This piece runs along a press robot's main beam and carries a cantilevered second beam. Datum: z = 0 on the guide blocks, x = 0 at the drive pinion's axis, y = 0 between the rails.

- Four guide blocks, 34 wide and 79.4 long, at x = -78 and 96, y = ±57; M4 on 34 x 26
- Gearbox: axis at y = -27.5, face at z = 9, flange 62 square, spigot 50, M5 on 51 square. It must shift 0.6 along y to set the backlash.
- Second beam's foot on top: M8 at x = 67 and 169, y = ±57; 6 mm dowels at the same x, y = 8
- Stop blocks below at x = -49 and 105, y = 18, each on two M8, 20 apart
- Rack on the main beam: pitch line at y = -11, seat at z = -28, top at z = -12.3
- Over the rack, a grease cartridge M10 at x = -64, y = -12 and a switch M8x1 at x = 44, y = -4; transport lock M8 at x = 44, y = 26
- A sheet frame on the -y edge, on M6 at x = -78, -35, 135 and 170, z = 10
- Loads: 1 kN m about x; 1640 N drive thrust
- 400 a year, all sizes in mm

Everything meets in this plate, and it is accelerated with the load. So it is aluminium, milled from plate, 310 x 168 x 22 mm. The blank weighs 3.1 kg; in steel it would be 9 kg.

Two grooves, 2 mm deep, take the blocks. One is 34.15 mm wide, and its row is pressed against the wall. The other is 35 mm, so the second row finds its own place and the rails do not bind.

The gearbox sits in a 66 mm pocket down to z = 9. Its spigot's seat is oblong by 0.6 mm toward the rack.

The foot's bolts see about 1 kN m / 0.114 m / 2 = 4.4 kN each, and the plate's thickness gives them long M8 threads. Screws for blocks and stops are sunk from above, because the foot covers some of them. Four blind M6 threads in the edge hold the frame.

Seats and holes are cut from above in one set-up; the plate is then turned over for thickness and grooves. For the frame's four threads it stands on edge in a third set-up.

The model, in build123d:

```python
"""Traverse carriage."""

from build123d import *

Y = Vector(0, 1, 0)
Z = Vector(0, 0, 1)
DOWN = (Align.CENTER, Align.CENTER, Align.MAX)
PITCH = {3: 0.5, 4: 0.7, 5: 0.8, 6: 1, 8: 1.25, 10: 1.5, 12: 1.75}
CLEAR = {3: 3.4, 4: 4.5, 5: 5.5, 6: 6.6, 8: 9, 12: 13.5, 16: 18}
COUNTERBORE = {4: 8, 5: 10, 6: 11, 8: 15}
PRESS_FIT = 0.02
TRAVERSE = (-860, 790)
GUIDE_H = 28
BLOCK_W = 34
BLOCK_HOLES = 26
LONG_BLOCK_HOLES = 34
GROOVE, LOCATING_W, FREE_W = 2, BLOCK_W + 0.15, BLOCK_W + 1
DRIVE_LIFT = 37  # rack's seat to the gearbox's face
MESH_SET = 0.6  # each gearbox slides toward its rack in an oblong seat, by the play of its screws: that sets the backlash
SPIGOT_D = 50
GEARBOX_HOLES = 51
X_RAIL_GAP = 114
X_PINION = (1108, -27.5)
X_BUFFER_TIPS, X_BUFFER_Y = (179, 2023), 18
STOP_L = 40
STOP_H = 19.05
STOP_HOLES = 20
STOP_GRIP = 7.5
X_LOCK = (44, 26)
CARRIAGE_X, CARRIAGE_Y, CARRIAGE_T = (-128, 182), (-88, 80), 20
X_BLOCKS = [(x, y) for x in (-78, 96) for y in (-X_RAIL_GAP / 2, X_RAIL_GAP / 2)]
X_STOPS = (X_BUFFER_TIPS[0] - TRAVERSE[0] + STOP_L / 2 - X_PINION[0], X_BUFFER_TIPS[1] - TRAVERSE[1] - STOP_L / 2 - X_PINION[0])
GEARBOX_POCKET = 66
LUBRICATOR_XY = (-64, -12)
X_SENSOR_XY = (44, -4)
SENSOR_D = 8
FRAME_SCREWS_X = (-78, -35, 135, 170)
Y_FOOT_BOLTS, Y_FOOT_PINS = [(x, y) for x in (-9, 93) for y in (-57, 57)], [(-9, 8), (93, 8)]
Y_SEAT_X = 1184


def facing(point, out, across=None):
    """The place at a point whose z looks along out."""
    return Plane(origin=point, x_dir=across, z_dir=out).location


def grid(first, second, at=(0, 0)):
    """The corners of a rectangle about a point."""
    return [(at[0] + a * first / 2, at[1] + b * second / 2) for a in (-1, 1) for b in (-1, 1)]


def slab(x0, x1, y0, y1, z0, z1, mode=Mode.ADD):
    with Locations(((x0 + x1) / 2, (y0 + y1) / 2, (z0 + z1) / 2)):
        Box(abs(x1 - x0), abs(y1 - y0), abs(z1 - z0), mode=mode)


def prism(plane, outline, length, mode=Mode.ADD):
    """Extrudes a polygon; a third number rounds that corner."""
    with BuildSketch(plane) as sketch:
        Polygon(*[p[:2] for p in outline], align=None)
        for u, v, radius in (p for p in outline if len(p) == 3):
            fillet(sketch.vertices().sort_by_distance((u, v, 0))[0], radius)
    extrude(sketch.sketch, length, dir=plane.z_dir, mode=mode)


def rounded(plane, u0, u1, v0, v1, radius, length, mode=Mode.ADD):
    """Extrudes a rectangle with round corners."""
    prism(plane, [(u0, v0, radius), (u1, v0, radius), (u1, v1, radius), (u0, v1, radius)], length, mode)


def at_z(z):
    return Plane.XY.offset(z)


def bore(points, out, d, depth):
    """Holes into the face that looks along out."""
    with Locations(*[facing(p, out) for p in points]):
        Cylinder(d / 2, depth, align=DOWN, mode=Mode.SUBTRACT)


def clear(points, out, m, depth):
    bore(points, out, CLEAR[m], depth)


def tap_blind(points, out, m, depth):
    """Blind threads; the tap drill goes three pitches further."""
    bore(points, out, m, depth)
    bore(points, out, m - PITCH[m], depth + 3 * PITCH[m])


def gearbox_seat(face, toward_rack, depth):
    """The oblong seat for a gearbox's spigot, into the face of a plane."""
    with BuildSketch(Plane(face.origin, toward_rack, face.z_dir)) as seat:
        SlotCenterToCenter(MESH_SET, SPIGOT_D)
    extrude(seat.sketch, -depth, mode=Mode.SUBTRACT)


def counterbore(points, out, m, depth, sink):
    clear(points, out, m, depth)
    bore(points, out, COUNTERBORE[m], sink)


X_BLOCK_SCREWS = [p for block in X_BLOCKS for p in grid(LONG_BLOCK_HOLES, BLOCK_HOLES, block)]
STOP_SCREWS = [(s * STOP_HOLES / 2, 0, STOP_H) for s in (-1, 1)]
GEARBOX_SEAT = DRIVE_LIFT - GUIDE_H
BLOCK_GRIP = 11.5
X_GROOVES = {-X_RAIL_GAP / 2: LOCATING_W, X_RAIL_GAP / 2: FREE_W}
FRAME_BACK = CARRIAGE_Y[0]

foot, t = Y_SEAT_X - X_PINION[0], CARRIAGE_T + GROOVE
with BuildPart() as plate:
    rounded(at_z(-GROOVE), *CARRIAGE_X, *CARRIAGE_Y, 3, t)
    for y, width in X_GROOVES.items():
        slab(*CARRIAGE_X, y - width / 2, y + width / 2, -GROOVE, 0, Mode.SUBTRACT)
    with BuildSketch(at_z(GEARBOX_SEAT)):
        with Locations((0, X_PINION[1])):
            RectangleRounded(GEARBOX_POCKET, GEARBOX_POCKET, 7)
    extrude(amount=CARRIAGE_T, mode=Mode.SUBTRACT)
    gearbox_seat(Plane((0, X_PINION[1], GEARBOX_SEAT)), Y, t)
    bore([(x, y, GEARBOX_SEAT) for x, y in grid(GEARBOX_HOLES, GEARBOX_HOLES, (0, X_PINION[1]))], Z, 5, t)
    counterbore([(x, y, CARRIAGE_T) for x, y in X_BLOCK_SCREWS], Z, 4, t, CARRIAGE_T - BLOCK_GRIP)
    bore([(foot + x, y, CARRIAGE_T) for x, y in Y_FOOT_BOLTS], Z, 8, t)
    bore([(foot + x, y, CARRIAGE_T) for x, y in Y_FOOT_PINS], Z, 6 - PRESS_FIT, t)
    counterbore([(x + p[0], X_BUFFER_Y, CARRIAGE_T) for x in X_STOPS for p in STOP_SCREWS], Z, 8, t, t - STOP_GRIP)
    clear([(*X_LOCK, CARRIAGE_T)], Z, 8, t)
    bore([(*LUBRICATOR_XY, CARRIAGE_T)], Z, 10, t)
    bore([(*X_SENSOR_XY, CARRIAGE_T)], Z, SENSOR_D, t)
    tap_blind([(x, FRAME_BACK, CARRIAGE_T / 2) for x in FRAME_SCREWS_X], -Y, 6, 13)

result = plate.part
```
